A quadcopter carries its battery strapped on its upper deck, and the pack must neither slide nor touch the screw heads around it. Please design the pad that it rests on; two per craft, 4,000 a year.

Datum: the pad's centre on the deck's flat top, x across the craft. Button heads 1.65 mm high stand just outside the free area, which is 52 mm along x and 24 mm along y. Outside that area there are also openings for the straps.

Reckon with the full rated load of 98 N on two pads, and twice that when the craft pulls up hard. The pad has to stay put on smooth carbon laminate, in sun, rain and frost, and it must go on without tools or screws.

A soft block with grip does all of this. EPDM stands sun, rain and frost, and self-adhesive strip needs no fastener. A steel-rule die cuts the outline in one stroke, so the shape stays a plain rectangle with 1 mm corners, which are also less likely to peel.

At 3 mm thick, the pad holds the pack 1.35 mm above the 1.65 mm screw heads. The rubber gives up little of that: in a hard pull-up each pad bears 98 N over 47 x 23 mm, or 0.09 MPa.

The 47 x 23 mm outline nearly fills the free area. That spreads the load on the deck and keeps the pack from rocking, with half a millimetre left along y at each side for sticking it on by hand.

The model, in build123d:

```python
"""Battery pad."""

from build123d import *

PAD_L = 47
PAD_W = 23
PAD_R = 1
PAD_T = 3  # keeps the pack off the screw heads around the pad

with BuildPart() as pad:
    with BuildSketch():
        RectangleRounded(PAD_L, PAD_W, PAD_R)
    extrude(amount=PAD_T)

result = pad.part
```
